This pin stops a robot's motor by rising 2.5 mm into the path of a steel spoke, which may hit it sideways with about 2.5 kN. It slides in a blind 6 mm bore, 23.5 mm deep, in an aluminium housing; a spring of 3 mm outside diameter, 10 mm long when fitted, stands on the bore's floor and lifts it with only 0.5 N, and a solenoid's 2 mm rod pushes it down from above. The spoke is 1.5 mm thick, its underside lies 4.7 mm above the bore's mouth, and its tip passes 1.6 mm short of the pin's axis; the lowered pin must clear it, and 7,500 pins are made a year.

A bare 6 mm pin would overlap the spoke's tip by only 1.4 mm. A 10 mm head makes that 3.4. It is 3.5 mm high and rests 0.5 mm above the housing, so it clears the spoke by 0.7 mm when down and covers its full thickness when up.

The blow lands about 5.5 mm above the bore. In the 5.9 mm shank that gives 2,500 × 5.45 / 20.2 = 680 MPa, so I turn the pin from 420 stainless steel, harden it and grind the shank. A 0.5 mm radius eases the corner under the head.

The shank is 22 mm long and keeps 19 mm in the bore when raised. Its spring hides in a pocket 3.2 mm wide and 8 mm deep, in the lower end, so the section that bends at the bore's mouth stays solid. The 0.1 mm of play lets air past. Without it, half a newton would lift the pin slowly.

The model, in build123d:

```python
"""Large brake pin. z = 0 is the underside of its head, 0.5 above the bore's mouth when the pin is down."""

from build123d import *

DRILL_POINT = 0.18  # of the diameter, at 140 degrees
RING_SEAT = 2.5
POST = 16
SPACERS = (8, 12, 8)  # from the encoder plate up to board, cable guide and lid
PLATE_T, BOARD_T, GUIDE_T = 1.5, 1.6, 1.5
PIN_HEAD_D = 10
PIN_HEAD = 3.5
PIN_FLOAT = 0.5
PIN_PLAY = 0.1
PIN_ROOT = 0.5
SPRING_POCKET_D, SPRING_POCKET = 3.2, 8  # in the pin
SPRING_FITTED = 10
STAR_T = 1.5
STAR_GAP = 0.7
LINING_T = 0.5
THRUST_T = 0.8
WASHER_T = 1.2
KEYHOLE_PLAY = 0.5  # round a port bolt's washer, on the diameter
HEAD = (12, 16, 3)
HEAD_GAP = 0.5
DISC_T = 0.6
MAGNET_T = 2
NECK = 7
NECK_GRIP = 3
SOCKETS = {"J1": (22.5, 11), "J2": (22.5, -11), "J3": (7, 21), "J4": (20.5, 0), "J5": (0, -21), "J6": (-23, 9), "J7": (-19, -13), "J8": (-3, 21)}
JOINT_SIZES = dict(  # large, small
    name=("Large", "Small"),
    radius=(58, 37.5), wall=(2.5, 2), step=(135.85, 94.65),  # step: from the port's axis to the next joint's axis
    lip=(69, 46.5), seam=(6.5, 6.5), crotch=(1.5, 3), flank=(22, 14),
    rim=(38, 25), slant=(21, 23), lid_top=(64, 53.5), lid_radius=(55.5, 36.3), lid_round=(13, 11), lid_wall=(2, 1.8),
    recess=(55.5, 35.5), flange_t=(6, 5), screw=(4, 3), bolt_circle=(50, 31), bolt_long=(12, 10), dowel=(3, 2),
    bolt_washer=(0.8, 0.5), bolt_washer_d=(8, 6), alignment=(3, 2.5), window=(28, 15), port_deep=(38, 20), boss_draft=(0.75, 1.5),
    ring_stretch=(0.8, 0.55),  # of the flat ring on its seat, on the radius
    # strain wave units of size 25 and 14, with their crossed roller bearings
    gear=(55, 35), gear_pitch=(31.5, 17.5), spline_r=(42.5, 25), spline_t=(8, 6), race_bore=(33.5, 19), race_t=(20.7, 15.1), brim_t=(3.3, 2.4),
    outer_circle=(51, 32), outer_count=(12, 8), outer_long=(35, 25), inner_circle=(38.5, 22), inner_count=(16, 12), inner_long=(20, 16),
    wave_bore=(17.5, 10), wave_t=(9, 5), wave_circle=(20.5, 11.6), wave_screw=(3, 2), wave_long=(8, 6),
    # shafts, bearings and seal as radius and width
    tube=(12.5, 6), tube_bore=(11, 5), grommet_bore=(9.5, 4.4), shaft=(15, 8.5), front_bearing=(16, 9), rear_bearing=(21, 13), bearing_t=(7, 5), ring_t=(1.9, 1.45),
    seal=(18.5, 11.5), seal_t=(4, 3), plate_t=(5, 3), shelf_t=(5, 5), preload_strip=(0.4, 0.25), preload_wide=(1.5, 1.2), retainer_t=(1.5, 1.2),
    # motor and brake
    stator=(42.5, 25), air_gap=(26, 15), stack_t=(23, 14), turns=(6, 3), hub=(19, 11),
    pin_circle=(47.5, 29), pin_angle=(150, 135), pin_d=(6, 5), pin_shank=(22, 14), code_disc=(32, 19), cable_hole=(13, 9),
    spokes=(2, 4), star_ring=(26.5, 15.5), spoke_root=(16, 5.5), spoke_tip=(5.4, 5), spoke_nose=(2.8, 1.4), spoke_blend=(20, 5),
    # The wave washer presses the star between two linings (friction 0.35). It slips at 1.5 and 0.26 Nm: 155 and 26 Nm at the joint,
    # 195 and 33 with the gear's losses. The gears bear 284 and 54 for a moment.
    clutch_force=(100, 30), waves=(4, 3), washer_strip=(0.5, 0.3), washer_wide=(3, 2.3), washer_free=(2.45, 2.65),
    post_circle=(50, 30), post_angle=(60, 54), guide_r=(26, 16), supply=(2.8, 2), motor_bundle=(4.2, 2.6), socket_spread=(1.7, 1),
    # a tab of the encoder plate walls the side port's wires off from the brake; their plugs pass it and the board's notch
    guard_wide=(26, 15), guard_long=(25, 15), port_notch=(13, 9),
    # the gears' limits; at 80% efficiency the motors give 113 and 20 Nm, 226 and 48 at peak
    rated=(108, 11), peak=(150, 28),
)


class Size:
    """One column of JOINT_SIZES, and the levels along the axis that follow from it."""

    def __init__(self, column):
        vars(self).update({key: pair[column] for key, pair in JOINT_SIZES.items()})
        self.seat = self.lip - self.flange_t  # floor of the port's recess
        self.face = self.seat - self.step  # outer face of the output flange
        self.spline = self.face + self.flange_t
        self.end = self.spline + self.seam - RING_SEAT  # output end of the housing
        self.nose = self.spline + 2  # front end of the motor shaft
        self.race = self.spline + self.spline_t
        self.brim = self.race + self.race_t
        self.plate = self.brim + self.brim_t
        self.shelf = self.plate + self.plate_t
        self.floor = self.shelf + self.shelf_t
        self.rear = self.shelf - self.seal_t - 0.5 - self.retainer_t - self.bearing_t
        self.stack = self.shelf + 1.5 + self.turns
        self.deck = self.stack + self.stack_t + self.turns - 3  # top of the stator's seat
        self.star = self.deck + PIN_FLOAT + PIN_HEAD + STAR_GAP
        self.thrust = self.star + STAR_T + LINING_T
        self.clip = self.thrust + THRUST_T + WASHER_T
        self.spring = self.deck + PIN_FLOAT - self.pin_shank + SPRING_POCKET - SPRING_FITTED
        self.encoders = self.deck + POST
        self.disc = self.encoders - HEAD[2] - HEAD_GAP - DISC_T
        self.board = self.encoders + PLATE_T + SPACERS[0]
        self.guide = self.board + BOARD_T + SPACERS[1]
        self.lid_seat = self.guide + GUIDE_T + SPACERS[2]
        self.tube_top = self.encoders + PLATE_T + HEAD[2] + HEAD_GAP + MAGNET_T
        self.board_r = self.post_circle + 4
        self.keyhole = self.bolt_washer_d + KEYHOLE_PLAY
        self.star_r = self.post_circle - 4.1
        self.guard = self.post_circle - 3  # its face toward the brake star
        self.clamp = self.guide + GUIDE_T + NECK - NECK_GRIP / 2
        self.bow_r = self.post_circle + 1.5
        self.sockets = {ref: (x * self.socket_spread, y * self.socket_spread) for ref, (x, y) in SOCKETS.items()}
        self.post_angles = (self.post_angle, 180, -self.post_angle)
        self.port = Plane((self.seat, 0, 0), x_dir=(0, 0, -1), z_dir=(1, 0, 0))
        self.rim_plane = Plane(Pos(0, 0, self.rim) * Rot(0, -self.slant, 0))


LARGE = Size(0)


def half_section(*corners, plane=Plane.XY):
    """The sketch of a round piece: corners (radius, z) or (radius, z, chamfer) about the plane's z."""
    points = []
    for k, corner in enumerate(corners):
        here = Vector(corner[:2])
        neighbours = (corners[k - 1], corners[(k + 1) % len(corners)])
        points += [here + (Vector(n[:2]) - here).normalized() * corner[2] for n in neighbours] if corner[2:] else [here]
    return plane * Face(Wire.make_polygon([(p.X, 0, p.Y) for p in points]))


L = LARGE
j = L

shank, pocket, roof = (j.pin_d - PIN_PLAY) / 2, SPRING_POCKET_D / 2, SPRING_POCKET - j.pin_shank
with BuildPart() as pin:
    revolve(half_section((0, roof + DRILL_POINT * SPRING_POCKET_D), (pocket, roof), (pocket, -j.pin_shank), (shank, -j.pin_shank, 0.3), (shank, 0), (PIN_HEAD_D / 2, 0), (PIN_HEAD_D / 2, PIN_HEAD, 0.3), (0, PIN_HEAD)), Axis.Z)
    fillet(pin.edges().filter_by(GeomType.CIRCLE).filter_by_position(Axis.Z, -0.1, 0.1).sort_by(SortBy.RADIUS)[0], PIN_ROOT)

result = pin.part
```
